- Two of these form the pivot of a U-shaped lock lever inside a lifting clamp, one for each leg.
- The lever is 29 mm wide outside, with legs 3 mm thick and 10 mm bores. It lies between two walls 30 mm apart.
- Each wall is 6 mm thick, with an 8.2 mm hole on the pivot's axis; the outside is free.
- An 18 mm coil spring passes through the pivot's axis, midway between the walls, each time the lever is thrown. Nothing may stand in its way.
- The lever must swing freely through 175° and never work its pivot loose.
- Load: about 200 N across each pivot.
- Rain and grit; 6,000 a year.

The spring's path rules out one bolt right across, so each leg gets a short shoulder screw, put in from inside. The load is small; the room sets the sizes.

The shoulder is 9.8 mm across and 3.8 mm long. It seats on the wall, so tightening can't pinch the 3 mm leg, which keeps 0.8 mm of float. The head is 14 mm across and only 1.7 mm high. Shoulder and head together reach 5.5 mm in from the wall, which leaves 19 mm between two heads for the 18 mm spring.

Outside the wall the M8 thread takes a thin castle nut. A 2 mm cross hole, 11.1 mm from the shoulder, holds the pin that locks it, so the swinging lever can't undo the joint. A slot in the head, 1.6 mm wide, holds the screw while the nut is tightened. It is turned from C45 and zinc plated against rain.

The model, in FreeCAD:

```python
"""Lever screw. A shoulder screw, M8; Z is 0 at the shoulder that seats on the side plate."""

import FreeCAD as App
import Part
from FreeCAD import Vector

GAP = 30
PLATE_T = 6
PLAY = 0.1
SCREW_D = 8
SCREW_L = 14
JOURNAL_D = 10
JOURNAL_L = 3.8
SCREW_HEAD_D, SCREW_HEAD_H, SCREW_EDGE, SLOT_W, SLOT_DEPTH, SLOT_TURN = 14, 1.7, 0.6, 1.6, 0.9, -55
NUT_BODY = 3.5
NUT_PIN = 2
FACE_Y = GAP / 2 + PLATE_T
NUT_PIN_Y = FACE_Y + NUT_BODY + NUT_PIN / 2 + 0.6


def screw_profile():
    head, journal, shank, top = SCREW_HEAD_D / 2, JOURNAL_D / 2 - PLAY, SCREW_D / 2, JOURNAL_L + SCREW_HEAD_H
    return [(0, -SCREW_L), (shank - 0.8, -SCREW_L), (shank, 0.8 - SCREW_L), (shank, 0), (journal, 0), (journal, JOURNAL_L),
            (head, JOURNAL_L), (head, top - SCREW_EDGE), (head - SCREW_EDGE, top), (0, top)]


slot = Part.makeBox(
    SCREW_HEAD_D + 1, SLOT_W, 2 * SLOT_DEPTH,
    Vector(-(SCREW_HEAD_D + 1) / 2, -SLOT_W / 2, JOURNAL_L + SCREW_HEAD_H - SLOT_DEPTH),
)
slot.rotate(Vector(0, 0, 0), Vector(0, 0, 1), SLOT_TURN)

pin_hole = Part.makeCylinder(
    NUT_PIN / 2, 2 * SCREW_D, Vector(0, -SCREW_D, GAP / 2 - NUT_PIN_Y), Vector(0, 1, 0)
)

points = [Vector(x, 0, z) for x, z in screw_profile()]
profile = Part.Face(Part.makePolygon(points + points[:1]))
screw = profile.revolve(Vector(0, 0, 0), Vector(0, 0, 1), 360).cut(slot).cut(pin_hole)

result = screw
Part.show(result)
```
